- Job: the stiff outer face of the middle length of a finger that folds itself in an oven.
- Datum: inner hinge line at X = 0. The outer hinge line is at X = 27 mm. The finger runs from a 1.5 mm slit centred on Y = 0 to the sheet's edge at Y = 25 mm.
- Underneath lies a 0.075 mm film that runs on across both hinge lines and is the flexure there. It curls about 116° for each mm left uncovered.
- Both hinges fold away from this face and need at least 90° of free angle. The uncovered width is centred on each hinge line.
- Below the film, a hot core pulls inward with 0.175 N per mm of width. A similar face on the other side shares that pull.
- Air at 110 to 130 °C, one heating.
- Finger and block hang from threads, so every gram counts.
- 80 a year.

The face must stay flat against the core's pull and leave the hinges free. I use white paper, 0.2 mm thick. Shared by two faces, the pull is 0.175/(2 x 0.2) = 0.44 MPa, which is little for paper that is stuck down all over, and the panel weighs under 0.1 g.

Paper can't run through the hinges: at 0.2 mm it would be far too stiff for the core to bend. It therefore stops short of each hinge line. An uncovered width of 0.8 mm gives 0.8 x 116 = 93°, just over the 90° asked, so the panel ends 0.4 mm from each line. That makes it 27 - 0.8 = 26.2 mm long. Across the finger it runs from the slit's edge at 0.75 mm to 25 mm, so it is 24.25 mm wide.

It is a plain rectangle, laser-cut in place with the other panels of its layer, so the gaps keep their width when the sheet is laid up.

The part in CadQuery (millimetres):

```python
"""Upper middle skin.

The origin is halfway between the two hinge lines, 12.5 from the slit's centreline and halfway through the paper:
X = 13.5, Y = 12.5 from the brief's datum."""

import cadquery as cq

PLATE = 25
MIDDLE = 27  # knuckle to the tip joint
SLIT = 1.5  # one pass of the smallest cutter, and wide enough that its edges don't jam when the hub sags
BEND = {"valley": 0.9, "ridge": 1.8, "finger": 0.8}
PAPER = 0.2

result = (
    cq.Workplane("XY", origin=(0, (SLIT - PLATE) / 2, 0))
    .box(MIDDLE - BEND["finger"], PLATE - SLIT / 2, PAPER, centered=(True, False, True))
)
```
